An instrument box on top of a switchgear cabinet is closed at its left and right by end walls; one design must serve both, 600 a year. The end stands on the cabinet's side panel and reaches up 149 mm to the lid. It fits between front and back walls 184 mm apart. All four neighbours are fixed to it with 6.3 mm tapping screws. On the front and back walls these sit 24 and 125 mm above the base, 11 mm in from the end's outer face. At base and lid they sit 12 mm in from that face: two at the base, 67 mm either side of mid-depth, and one at the lid, 67 mm toward the front. It is visible, indoors, and carries only the box itself.

Four neighbours meet this wall at right angles, so it is a shallow pan: a 184 x 149 mm face with a 25 mm flange on every edge. The flanges give the screws something to bite and stiffen the 2 mm sheet.

Every flange has two 5 mm pilot holes, into which the 6.3 mm screws cut their own thread, so there are no nuts to hold inside a box full of wiring. The holes mirror about mid-depth. The lid flange therefore has one hole more than the lid uses, and in return the same piece fits left and right.

The flanges stop 5 mm short of the corners, which lets all four be folded on a brake without tearing or welding. The sheet is DC01, laser cut, then powder coated as a visible outer panel.

The part in OpenSCAD (millimetres):

```openscad
// Box end.

$fn = 96;

HEIGHT = 1293;
// thickness, outer bend radius, corner relief, plain flange
SHEET = 2;
BEND = 4;
RELIEF = 5;
LIP = 25;
PILOT = 5;
EDGE = 11;
FASCIA_Y = 362;
BOX_Y = 550;
SEAM_Z = 1142;
BOX_SCREW_Y = [389, 523];
BOX_SCREW_Z = [1166, 1267];

depth = BOX_Y - FASCIA_Y - 2 * SHEET;
height = HEIGHT - SHEET - SEAM_Z;
eps = 0.01;

// A rectangle from bottom to top with its two upper corners rounded.
module arch(width, bottom, top, r) {
    hull() {
        for (side = [-1, 1])
            translate([side * (width / 2 - r), top - r])
                circle(r = r);
        translate([-width / 2, bottom])
            square([width, top - r - bottom]);
    }
}

// A sheet under z = 0 with a flange down along each side, running along y.
module channel(width, length) {
    rotate([90, 0, 0])
        linear_extrude(height = length, center = true)
            difference() {
                arch(width, -LIP, 0, BEND);
                arch(width - 2 * SHEET, -LIP - eps, -SHEET, BEND - SHEET);
            }
}

// A sheet under z = 0 with four flanges down, from the middle of its lower edge.
module pan(width, height) {
    translate([0, height / 2, 0]) {
        translate([0, 0, -SHEET / 2])
            cube([width - 2 * BEND, height - 2 * BEND, SHEET], center = true);
        // sides
        channel(width, height - 2 * RELIEF);
        // ends
        rotate([0, 0, 90])
            channel(height, width - 2 * RELIEF);
    }
}

module side_holes() {
    for (z = BOX_SCREW_Z)
        translate([0, z - SEAM_Z, -EDGE])
            rotate([0, 90, 0])
                cylinder(h = 2 * depth, d = PILOT, center = true);
}

module end_holes() {
    for (y = BOX_SCREW_Y)
        translate([y - (FASCIA_Y + BOX_Y) / 2, 0, -EDGE - 1])
            rotate([90, 0, 0])
                cylinder(h = 4 * height, d = PILOT, center = true);
}

difference() {
    pan(depth, height);
    side_holes();
    end_holes();
}
```
